Top label for a leak sensor that is hosed down in use, 20,000 a year. It carries the lamp names and the direction of the sensitivity setting, and it holds a thin window film over the lamps from underneath.

The polypropylene cover it sticks to is 19 mm wide. Its nose is a half circle about x = 0, and the part to be labelled ends square at x = 14; the narrower cable block behind stays bare. The cover's upper edge is rounded by 0.3 mm. Two lamps shine through 2.6 mm holes at (-4, 0) and (0.4, 0). A screwdriver goes in through a 3.8 mm hole at (9, -4.9). The label will lie in a recess made to suit it, at most 0.25 mm deep, and its edge must not be easy to pick up with a fingernail or a jet of water.

The recess allows 0.25 mm, so I use printed polycarbonate film 0.2 mm thick, with an acrylic adhesive made for polypropylene, which ordinary adhesives hold poorly.

The outline follows the cover 1.1 mm inside its edge. That leaves a solid rim between the recess and the rounded edge, and the rim shields the label's edge from nails and water. The label comes to 21.3 x 16.8 mm, with a round nose and 1 mm corners at the square end, where a sharp corner would peel.

The three holes match those of the cover. A steel-rule die cuts them together with the outline, and it needs webs that do not tear: 1.8 mm remain between the lamp holes, and 1.6 mm between the screwdriver hole and the edge.

The model, in FreeCAD:

```python
"""Label."""

import FreeCAD as App
import Part
from FreeCAD import Vector

WIDTH, BODY_END = 19, 14
LABEL_MARGIN = 1.1
LABEL_T = 0.2
LABEL_R = 1
LAMPS, LAMP_D = [(-4, 0), (0.4, 0)], 2.6
TRIMMER_AT, ACCESS_D = (9, -4.9), 3.8

half = WIDTH / 2 - LABEL_MARGIN
end = BODY_END - LABEL_MARGIN

sides = Part.makePolygon([
    Vector(0, -half, 0),
    Vector(end, -half, 0),
    Vector(end, half, 0),
    Vector(0, half, 0),
])
arc = Part.Arc(Vector(0, half, 0), Vector(-half, 0, 0), Vector(0, -half, 0)).toShape()
outline = Part.Wire(sides.Edges + [arc])
label = Part.Face(outline).extrude(Vector(0, 0, LABEL_T))

corners = [
    e for e in label.Edges
    if abs(e.CenterOfMass.x - end) < 1e-6 and abs(e.CenterOfMass.z - LABEL_T / 2) < 1e-6
]
label = label.makeFillet(LABEL_R, corners)

holes = [Part.makeCylinder(LAMP_D / 2, LABEL_T + 2, Vector(x, y, -1)) for x, y in LAMPS]
holes.append(Part.makeCylinder(ACCESS_D / 2, LABEL_T + 2, Vector(*TRIMMER_AT, -1)))
label = label.cut(holes)

result = label
Part.show(result)
```
